Under the rear half of a belt-driven machine base there is an open bay, and hands must be kept from the belt from below. The bay lies between two steel cross tubes with 724 mm between their faces; side covers close it left and right, with their inner faces 870 mm apart. All the machine's cables also come up here through a bought entry frame. Its middle is 365 mm right of the bay's centreline and 27 mm forward of the bay's middle, with its long side running fore and aft. The frame needs a 130 × 26 mm opening and takes four 4.2 mm tapping screws at ±76 mm along it and ±14 mm across. Apart from cable pull it carries nothing. 12 a year.

Nothing rests on this piece, so a flat sheet is enough: 1.5 mm DC01, laser-cut with every opening in the same pass and welded to the two cross tubes. Folded edges would add stiffness that nobody needs.

It is 722 mm long, which leaves 1 mm to the tube at each end. Once welded in place, the tubes can stand a millimetre closer than their nominal 724 mm, and a sheet of that full length then wouldn't go in. The welds can bridge the gap. Across the machine it is 868.5 mm wide, which leaves 0.75 mm to each side cover. The covers can then come off and go back without scraping, and no finger fits through.

The cable opening is 130 × 26 mm with 4 mm corners. The four holes round it are 3.2 mm, so that 4.2 mm tapping screws cut their own thread in the sheet and the frame needs no nuts underneath, where nobody could hold them.

CAD program (CadQuery, mm):

```python
"""Rear floor."""

import cadquery as cq

SHEET = 1.5  # thickness; also the whole play between the two side covers
SHEET_PILOT = 3.2
BED_REAR = 850
LONG_SPACER = 30
STROKE = 1000
CARRIAGE_LENGTH = 460
LIMIT_MARGIN, BRAKING_WAY = 15, 100  # from the stroke's end to the limit, and on to the buffer: at 3000 N, 367 kg stop from 1.2 m/s in 88
BUFFER_LENGTH = 30
BASE_WIDTH, BASE_FRONT, BASE_PLATE = 870, BED_REAR + LONG_SPACER, 10
BASE_LENGTH = STROKE + CARRIAGE_LENGTH + 2 * (LIMIT_MARGIN + BRAKING_WAY + BUFFER_LENGTH)  # between the end plates
BASE_Y = BASE_FRONT + BASE_PLATE + BASE_LENGTH / 2
SILL_WIDTH = 100
SILL_SETBACK = 1
SILL_Y = [BASE_Y + k * ((BASE_LENGTH - SILL_WIDTH) / 2 - SILL_SETBACK) for k in (-1, 0, 1)]
BAY_LENGTH = SILL_Y[1] - SILL_Y[0] - SILL_WIDTH
FLOOR_PLAY = 1  # at each end, as the cross tubes may stand closer once welded; the floor's welds bridge it
BAY_Y = [(a + b) / 2 for a, b in zip(SILL_Y, SILL_Y[1:])]
BASE_ENTRY_X = 365
ENTRY_WINDOW = (130, 26)
ENTRY_SCREWS = [(x, y) for x in (-76, 76) for y in (-14, 14)]
DUCT_Y = 2150


def window(middle, size, depth, corner=4):
    return (
        cq.Workplane("XY")
        .center(*middle)
        .rect(*size)
        .extrude(depth)
        .edges("|Z")
        .fillet(corner)
    )


def make_front_floor():
    return cq.Workplane("XY").box(
        BASE_WIDTH - SHEET, BAY_LENGTH - 2 * FLOOR_PLAY, SHEET, centered=(True, True, False)
    )


def make_rear_floor():
    middle = DUCT_Y - BAY_Y[1]
    screws = (
        cq.Workplane("XY")
        .pushPoints([(BASE_ENTRY_X + x, middle + y) for y, x in ENTRY_SCREWS])
        .circle(SHEET_PILOT / 2)
        .extrude(SHEET)
    )
    return (
        make_front_floor()
        .cut(window((BASE_ENTRY_X, middle), ENTRY_WINDOW[::-1], SHEET))
        .cut(screws)
    )


result = make_rear_floor()
```
